Between the worm stage and the output gear of a toy dog's leg drive sits an intermediate gear; please design it. Heights are from the gearcase's middle plane, in mm. It turns on a fixed 2 mm steel pin, between a boss face at −5.2 and the case wall at +7. Round the pin, that wall has a groove for a gate's stub, 5.5 from the axis, 1.8 wide and 0.4 deep.

It is driven by a 10-tooth pinion, module 0.6, shifted by 0.4, 14.04 away, with teeth from 1.8 to 6.8. Below that pinion, on the same axis, is a wheel of 7.9 radius, from −1.8 to 1.8. The ratio is 3.6:1.

It drives an output gear with 40 teeth, module 0.8, on the opposite side, 20.32 away, from −5.2 to 2.6, at 4:1.

It turns at 93 rpm. When a child forces a leg to its stop, the output teeth see about 80 N and the input teeth 30 N. Greased, indoors. 100,000 a year.

The ratios call for 36 teeth of module 0.6 on the driven wheel and 10 teeth of module 0.8 on the pinion, moulded together in acetal. That carries the torque without a joint, and a 2.15 mm bore runs straight on the steel pin.

The pinion takes the larger force, so it gets most of the height, from −5 to 3. Over the 7.6 mm that it shares with the output gear, 80 N gives 80 / (7.6 × 0.8 × 0.3) = 44 MPa, bearable for a rare overload. Its profile is shifted by 0.4 modules to avoid undercut.

The wheel lies above, from 3 to 6.6, and so passes over the output gear with 0.4 mm of clearance. The pinion's tip radius is 5.0 mm, which leaves 1.1 mm to the neighbouring wheel.

A 5 mm boss on top meets the case wall, so the wheel's face doesn't rub. End play is 0.4 mm in all. The gate sits on the wheel's upper face, outside the boss and 5.5 mm from the axis, so that its stub runs in the wall's groove: with the boss against the wall, only 0.2 mm is left over the rest of the face.

The model, in FreeCAD:

```python
"""Idler."""

import math
import FreeCAD as App
import Part
from FreeCAD import Vector

PINION, SHIFT, BACKLASH = 10, 0.4, 0.1      # teeth, profile shift, thinning in modules
ADDENDUM = {"pinion": 1.28, "wheel": 1.15}  # in modules: the long teeth stay in mesh when the bores' play is taken up
BORE_D = 2.15
WORM_M = 0.6
IDLER_TEETH = 36
OUTPUT_M = 0.8


def polar(at, radius, degrees):
    return at + Vector(radius * math.cos(math.radians(degrees)), radius * math.sin(math.radians(degrees)), 0)


CASE_Z = 7
IDLER_Z = (-5, 3, 6.6)


def teeth(module, count, z):
    """The section of an involute spur gear with a tooth on +X; pinions are shifted."""
    shift, angle = SHIFT * (count == PINION), math.radians(20)
    pitch = module * count / 2
    base, root, tip = pitch * math.cos(angle), pitch - (1.25 - shift) * module, pitch + ADDENDUM["pinion" if shift else "wheel"] * module
    involute = lambda a: math.tan(a) - a
    half = lambda r: math.degrees((math.pi / 2 + 2 * shift * math.tan(angle) - BACKLASH) / count + involute(angle) - involute(math.acos(min(base / r, 1))))
    foot = max(base, root + 0.05)
    flank = [(root, half(foot)), (foot, half(foot)), ((2 * foot + tip) / 3, half((2 * foot + tip) / 3)), (tip, half(tip))]
    centre = Vector(0, 0, z)
    edges = []
    for k in range(count):
        up, down = ([polar(centre, r, 360 * k / count + way * a) for r, a in flank] for way in (-1, 1))
        following = polar(centre, root, 360 * (k + 1) / count - flank[0][1])
        edges += [Part.LineSegment(up[0], up[1]).toShape(), Part.Arc(*up[1:]).toShape(),
                  Part.LineSegment(up[3], down[3]).toShape(),
                  Part.Arc(*down[:0:-1]).toShape(),
                  Part.LineSegment(down[1], down[0]).toShape(), Part.LineSegment(down[0], following).toShape()]
    return Part.Face(Part.Wire(edges))


def bore(d, z0, z1):
    """A through bore, with a lead-in at z0."""
    lead_in = Part.makeCone(d / 2 + 0.25, d / 2, 0.3, Vector(0, 0, z0))
    return lead_in.fuse(Part.makeCylinder(d / 2, z1 - z0 - 0.3, Vector(0, 0, z0 + 0.3)))


z0, z1, z2 = IDLER_Z
gear = teeth(OUTPUT_M, PINION, z0).extrude(Vector(0, 0, z1 - z0))
gear = gear.fuse(teeth(WORM_M, IDLER_TEETH, z1).extrude(Vector(0, 0, z2 - z1)))
gear = gear.fuse(Part.makeCylinder(2.5, CASE_Z - 0.2 - z2, Vector(0, 0, z2)))
gear = gear.cut(bore(BORE_D, z0, CASE_Z)).removeSplitter()

result = gear
Part.show(result)
```
